A small walking robot lands on its heels and needs them quiet and free of slip on smooth indoor floors, with one pad that fits the left and the right foot alike, 40 a year. From the point on the floor that lies on the foot's middle line, abreast of the ankle, the nylon heel is 44 mm wide with 11 mm rear corners, ends 33 mm to the rear and has a flat underside 5 mm above the floor from 9 mm back, which rises ahead of that at 34°; its sides reach up to 11 mm above the floor. The whole robot, 177 N, may stand on one heel, and a screw with a 12 mm washer, 5 mm to the rear and 14 mm to the left in one foot and to the right in the other, must stay within reach of a key.

Natural rubber grips and cushions, and pressing suits a simple block at 40 a year. The pad fills the 5 mm under the heel. Its sole covers about 1,170 mm², so the full 177 N gives only 0.15 MPa, and the pad hardly flattens.

Glue alone on a flat face would start to peel at the edge as the heel scuffs. So a rim of 1.2 mm climbs the heel's sides and back to 10 mm above the floor, which adds glued area and shields the nylon.

The front edge lies 5 mm behind the ankle, level with the screw. I cut a notch of 12.6 mm diameter on both sides, though each foot uses one: this clears the washer and makes the pad symmetrical, so one mould serves both feet.

The model, in CadQuery:

```python
"""Heel pad."""

import cadquery as cq

HEEL_Y, HEEL_W = 33, 44
FOOT_UNDER = ((-18, 23.5), (9, 5, 6))
HEEL_TOP, HEEL_SOLE, HEEL_FROM = 11, 5, 5
PAD_RIM = 1.2
SOLE_SCREWS = ((14, 5), (0, -8))  # x to the foot's outer side, y to the rear; only the first lies at the pad
WASHER = (4.3, 12, 1)


def heel_block(height, grow=0):
    """The heel's plan with its rounded rear corners, from z = 0 up."""
    half = HEEL_W / 2 + grow
    return (
        cq.Workplane("XY")
        .polyline([(-half, HEEL_FROM), (half, HEEL_FROM), (half, HEEL_Y + grow), (-half, HEEL_Y + grow)])
        .close()
        .extrude(height)
        .edges("|Z")
        .edges(">Y")
        .fillet(11 + grow)
    )


def foot_sole():
    """The heel of the foot, with the start of the arch."""
    arch, (bend_y, bend_z, bend_r) = FOOT_UNDER
    side = (
        cq.Workplane("YZ")
        .polyline([arch, (bend_y, bend_z), (HEEL_Y + 2, HEEL_SOLE), (HEEL_Y + 2, arch[1])])
        .close()
        .extrude(HEEL_W, both=True)
        .edges(cq.selectors.NearestToPointSelector((0, bend_y, bend_z)))
        .fillet(bend_r)
    )
    return heel_block(HEEL_TOP).intersect(side)


x, y = SOLE_SCREWS[0]
screw_ways = (  # the way to the rear screw of either foot
    cq.Workplane("XY")
    .pushPoints([(side * x, y) for side in (1, -1)])
    .circle((WASHER[1] + 0.6) / 2)
    .extrude(HEEL_TOP)
)

result = heel_block(HEEL_TOP - 1, PAD_RIM).cut(foot_sole()).cut(screw_ways)
```
